The card shell of a small walking robot needs a frame inside that holds its roof up and keeps it centred while a 100 g basket rides on top. Measured from the deck under the shell's middle, the roof's underside is at 46.3 mm, where the inside is about 85 mm square; the walls lean outward below. Glued flaps line some of the walls up to 12 mm from the corners, and the shell may be put on in any of its four turns. The deck ends at x = ±48 mm and has M2 threads at (±45.5, ±14). Wiring between them rises to 41 mm. Make one a year, for indoor use.

The load is only 1 N, but it lands on thin card, so the frame has to offer a broad top. I bend a bridge from 1.5 mm 5052-H32 aluminium with four bends: two at the top and one for each foot.

The top is a cross, 84 mm both ways with arms 40 mm wide. That leaves about 0.5 mm to the walls at the two flat arms and about 1 mm at the two bent ones, whichever way the shell is turned, and the arms stay clear of the flaps near the corners. Its underside is at 44.8 mm, above the wiring.

The legs stand 84 mm apart over their outer faces. Their feet turn outward and end flush with the deck at 48 mm, so the screws are driven straight down before the shell goes on. The screw holes come within 1 mm of the bend and are drilled after bending. A 22 x 26 mm window in each leg saves about 4.6 g in all.

The part in CadQuery (millimetres):

```python
"""Roof support."""

import cadquery as cq

M2_CLEAR = 2.2
HORN_FACE = 41  # with YOKE_TOP, sets the deck's height in the robot
YOKE_TOP = 39.5
DECK_Z = YOKE_TOP + HORN_FACE
SHELL_BASE = 100
SHELL_H = 46
CARD = 0.5
DECK_INSET = 2  # from the shell's rim at the sides and the rear; its front edge lies flush
DECK_W = SHELL_BASE - 2 * DECK_INSET
DECK_T = 1.5
DECK_TOP = DECK_Z + DECK_T
RIM_Z = DECK_TOP + 0.8
SUPPORT_W, SUPPORT_L, SUPPORT_T, SUPPORT_CORNER = 84, 40, DECK_T, 3
SUPPORT_FOOT = (DECK_W - SUPPORT_W) / 2
SUPPORT_H = RIM_Z + SHELL_H - CARD - DECK_TOP
SUPPORT_SCREWS = [(i * 45.5, j * 14) for i in (-1, 1) for j in (-1, 1)]
LEG_WINDOW = (22, 26)


t = SUPPORT_T
# a foot bent outward on each leg
support = (
    cq.Workplane("XZ")
    .moveTo(0, SUPPORT_H)
    .lineTo(SUPPORT_W / 2 - 2 * t, SUPPORT_H)
    .tangentArcPoint((SUPPORT_W / 2, SUPPORT_H - 2 * t), relative=False)
    .lineTo(SUPPORT_W / 2, 2 * t)
    .tangentArcPoint((SUPPORT_W / 2 + t, t), relative=False)
    .lineTo(SUPPORT_W / 2 + SUPPORT_FOOT, t)
    .lineTo(SUPPORT_W / 2 + SUPPORT_FOOT, 0)
    .lineTo(SUPPORT_W / 2 + t, 0)
    .tangentArcPoint((SUPPORT_W / 2 - t, 2 * t), relative=False)
    .lineTo(SUPPORT_W / 2 - t, SUPPORT_H - 2 * t)
    .tangentArcPoint((SUPPORT_W / 2 - 2 * t, SUPPORT_H - t), relative=False)
    .lineTo(0, SUPPORT_H - t)
    .close()
    .extrude(SUPPORT_L / 2, both=True)
    .mirror("YZ", union=True)
    .edges("|Z and (<X or >X)")
    .fillet(t)
)

# two tongues reach the shell's front and rear walls
tongues = (
    cq.Workplane("XY", origin=(0, 0, SUPPORT_H - t))
    .box(SUPPORT_L, SUPPORT_W, t, centered=(True, True, False))
    .edges("|Z")
    .fillet(SUPPORT_CORNER)
)
screws = cq.Workplane("XY").pushPoints(SUPPORT_SCREWS).circle(M2_CLEAR / 2).extrude(t)
window = (
    cq.Workplane("XY", origin=(0, 0, SUPPORT_H / 2))
    .box(2 * SUPPORT_W, *LEG_WINDOW)
    .edges("|X")
    .fillet(SUPPORT_CORNER)
)

result = support.union(tongues).cut(screws).cut(window)
```
